Connector bodies slide along an open channel while contacts are pushed in from the -x side. They need a lid that keeps them down and carries some small fittings. There are two equal track lengths per machine, so twenty lids a year, preferably all alike.

Datum: the pusher comb's plane (x), the track length's middle (y) and the rail's top. The channel runs from x -15.2 to 5.2, and bodies lie 0.5 mm below the rail's top. The rail beside it reaches to x 34 and is 359.8 mm long, with M4 threads at x 28, y -60, 50 and 160.

A press post stands on the lid, bolted through to the rail by M5 screws at x 16.5, y -165 and -149. M4 ball plungers go at x -4, y -45, 9 and 117, and an M4 sensor at (-3, 153). An 8 mm punch comes down at x -9.5, at y -117 on one length and y -99 on the other.

The lid is a flat strip of 3 mm S235, laser-cut, then drilled and tapped. Steel of that thickness gives the M4 plungers and the sensor 3/0.7 = 4.3 turns of thread, and it is a firm seat for the press post.

It covers the rail and reaches over the channel to x -8. That holds down 13 of the channel's 20 mm, and leaves the rear open for the punch and the incoming contacts.

The punch's edge comes to x -5.5 and would strike the lid. A notch, 3 mm deep and 33 mm long, moves the edge back to x -5 there, with 0.5 mm to spare. It is long enough for both punch places, with 3.5 mm beyond each. All plunger holes are in every lid too, so one part fits both track lengths.

CAD program (CadQuery, mm):

```python
"""Track cover."""

import cadquery as cq

CLEAR = {3: 3.4, 4: 4.5, 5: 5.5, 6: 6.6, 8: 9, 10: 11}
HEAD_Y = {"near": -243, "far": 63}  # 17 pitches apart
RAIL_L = 360
SUPPORT_Y = (-432, -72, 288)
RAIL_Y = [y + RAIL_L / 2 for y in SUPPORT_Y[:2]]
RAIL_X = (-16.5, 34)
COVER_T = 3
COVER_BOLTS = [(28, y) for y in (-60, 50, 160)]
PRESS_Y = -108
PRESS_POST_X, PRESS_POST_Y = (8.5, 24.5), (-65, -25)
PRESS_BOLTS = [(sum(PRESS_POST_X) / 2, PRESS_POST_Y[0] + y) for y in (8, 24)]
PUNCH_X = -9.5
FIBRE_AT = (-3, 153)  # over the last moulding that the comb takes
PLUNGER_X = -4
PLUNGER_Y = [117] + [head - rail for head, rail in zip(HEAD_Y.values(), RAIL_Y)]

punch_notch = (
    cq.Workplane("XY", origin=(-8, PRESS_Y, 0))
    .box(PUNCH_X + 4.5 + 8, 2 * 16.5, COVER_T, centered=(False, True, False))
    .edges("|Z and >X")
    .fillet(1.5)
)

cover = (
    cq.Workplane("XY", origin=(-8, 0, 0))
    .box(RAIL_X[1] + 8, RAIL_L - 0.2, COVER_T, centered=(False, True, False))
    .cut(punch_notch)
    .faces(">Z")
    .workplane(origin=(0, 0, 0))
    .pushPoints(COVER_BOLTS)
    .hole(CLEAR[4])
    .pushPoints([(x, PRESS_Y + y) for x, y in PRESS_BOLTS])
    .hole(CLEAR[5])
    .pushPoints([FIBRE_AT] + [(PLUNGER_X, y) for y in PLUNGER_Y])
    .hole(4)
)

result = cover
```
